I need one push button cap that does nine jobs in our toy drone set: the aircraft's power button and the eight keys of its remote. That makes 1.8 million a year.

Take the underside of the guiding sleeve as zero, up positive. The cap comes up through a round hole of 8.4 mm; the outer surface is at about +2.3 mm, and a finger must still find the cap when it is pressed. Below sits a tactile switch. Its round plunger is 3.5 mm across, ends at +0.8 mm and is reachable from below zero. It moves 0.25 mm at 1.6 N. The cap must stay on the plunger, must not fall out through the hole, and must never hold the switch down when the case is closed, even with heights a few tenths out. The sleeve is 10.6 mm across outside.

The cap has to grip a plunger, stay behind a hole and leave the switch free. ABS, injection moulded, does all three in one piece.

The cap is 8 mm across, 0.2 mm clear all round, and its top is at +3 mm. That is 0.7 mm proud, and still 0.45 mm when pressed. A 10 mm flange keeps it behind the 8.4 mm hole. The flange's top lies at -0.4 mm, so the case can close 0.4 mm low before it touches the cap.

Inside, the cap is hollow with walls of about 1 mm, which avoids a thick lump that would sink. Two crossed ribs, 0.6 mm thick at the top and 0.5 mm at the mouth, are bored to 3.4 mm: 0.1 mm tight on the plunger at four narrow places, so the press force stays low. The bore stops at +0.8 mm, where the ribs seat on the plunger's end. A cone at its mouth leads the plunger in.

Ribs as thick as the 1 mm top they stand under could sink a faint cross into the face that the user sees. At 0.6 mm they are 60% of it, the most that is usual under a visible face. They are thin all the way down, because a rib thicker below than at the top would lock the core in.

The model, in build123d:

```python
"""Power button."""

import math
from build123d import *

WALL = 1.0
DRAFT = 1.0
CAP_TIGHT = 0.1
BUTTON = 8
BUTTON_SEAT = 45
BUTTON_TOP = 48
BUTTON_LIFT, BUTTON_SKIRT = 0.4, 1.3  # play over the flange, so that the closed shells never hold the switch down
POWER_SWITCH, PLUNGER = 9.5, 3.5  # height of the tactile switch, and the plunger on which the button is pressed
BOARD = 0.8
FLIGHT_Z = 35.5


def lean(height, draft=DRAFT):
    return abs(height) * math.tan(math.radians(draft))


def anticlockwise(points):
    area = sum(a[0] * b[1] - a[1] * b[0] for a, b in zip(points, [*points[1:], points[0]]))
    return points if area > 0 else points[::-1]


def posts(spots, d, root, tip, draft=DRAFT):
    """Round bosses or core pins, d across at the tip and wider toward the root."""
    radii = (d / 2 + lean(tip - root, draft), d / 2)
    with BuildPart() as part:
        with Locations(*[(x, y, (root + tip) / 2) for x, y in spots]):
            if draft:
                Cone(*(radii if tip > root else radii[::-1]), abs(tip - root))
            else:
                Cylinder(d / 2, abs(tip - root))
    return part.part


def prism(points, root, tip, draft=DRAFT, radius=0):
    """An outline, drawn at the root, that narrows toward the tip."""
    with BuildPart() as part:
        with BuildSketch(Plane.XY.offset(root)) as plan:
            Polygon(*anticlockwise(points), align=None)
            if radius:
                fillet(plan.vertices(), radius)
        extrude(amount=abs(tip - root), dir=(0, 0, 1), taper=draft)
        if tip < root:
            mirror(about=Plane.XY.offset(root), mode=Mode.REPLACE)
    return part.part


def slab(x0, x1, y0, y1, root, tip, draft=DRAFT, radius=0):
    (x0, x1), (y0, y1) = sorted((x0, x1)), sorted((y0, y1))
    return prism([(x0, y0), (x1, y0), (x1, y1), (x0, y1)], root, tip, draft, radius)


SWITCH_TOP = FLIGHT_Z + BOARD + POWER_SWITCH

high = BUTTON_TOP - BUTTON_SEAT
with BuildPart() as button:
    add(posts([(0, 0)], BUTTON, 0, high, 0))
    chamfer(button.edges().group_by(Axis.Z)[-1], 0.4)
    add(posts([(0, 0)], BUTTON + 2, -BUTTON_LIFT, -BUTTON_SKIRT, 0))
    add(posts([(0, 0)], BUTTON, 0, -BUTTON_SKIRT, 0))
    add(posts([(0, 0)], BUTTON - 2.1, -BUTTON_SKIRT, high - WALL), mode=Mode.SUBTRACT)
    with PolarLocations(0, 2, 0, 180):  # ribs that grip the plunger and seat on its end, thin enough not to sink the top
        add(slab(0.5 - BUTTON / 2, BUTTON / 2 - 0.5, -0.3, 0.3, high - WALL, -BUTTON_SKIRT))
    add(posts([(0, 0)], PLUNGER - CAP_TIGHT, -BUTTON_SKIRT, SWITCH_TOP - BUTTON_SEAT, 0), mode=Mode.SUBTRACT)
    add(posts([(0, 0)], PLUNGER - CAP_TIGHT, -BUTTON_SKIRT, 0.4 - BUTTON_SKIRT, 35), mode=Mode.SUBTRACT)

result = button.part
```
